On a ball screw's end, something must carry the locknut's clamping force to the bearings and bring the nut out to where tools reach it.

Distances run from the screw's bearing shoulder. The journal is 12 mm, with thread M12x1 from 24 to 36 mm. Two bearings fill the first 20 mm, and their inner rings are 18.4 mm outside. The surrounding block ends at 31 mm. A fixed ring with a 26 mm hole surrounds the first 4 mm behind the bearings. The locknut is 8 mm long, with an M3 set screw 5.5 mm from its front face that is turned from the side.

The nut is tightened to 6.5 N m. Pull on the screw adds 2,150 N at peak. The faces must not tilt the bearing rings. Yearly need: 600.

The set screw decides the length. With 8 mm between bearings and nut, its centre sits at 20 + 8 + 5.5 = 33.5 mm and its edge 1 mm clear of the block, and the nut ends exactly with the thread at 36 mm.

I turn a plain C45 ring and grind its faces parallel within 0.005 mm, since any wedge would bend the screw and tilt the rings. The bearings are sealed, so no grease reaches the ring, but blackening with a film of oil is enough inside the closed housing.

The bore is 12.1 mm and slides over journal and thread. The outside is 18 mm, just inside the inner ring's 18.4 mm, so the spacer cannot touch the outer ring or its seal.

Tightening gives about 6.5 / (0.2 x 0.012) = 2,700 N. With the peak pull that makes 4,850 N on 123 mm² of chamfered face, or 39 MPa.

The model, in OpenSCAD:

```openscad
// Spacer.

$fn = 96;

LEAD_IN = 0.3;
SPACER = [12.1, 18, 8];  // brings the locknut out of the block, where spanner and key reach it

// Ring about the z axis, its outer rims chamfered by edge.
module ring(inside, outside, length, edge = 0) {
    rotate_extrude()
        polygon([
            [inside / 2, 0],
            [outside / 2 - edge, 0],
            [outside / 2, edge],
            [outside / 2, length - edge],
            [outside / 2 - edge, length],
            [inside / 2, length]
        ]);
}

ring(SPACER[0], SPACER[1], SPACER[2], LEAD_IN);
```
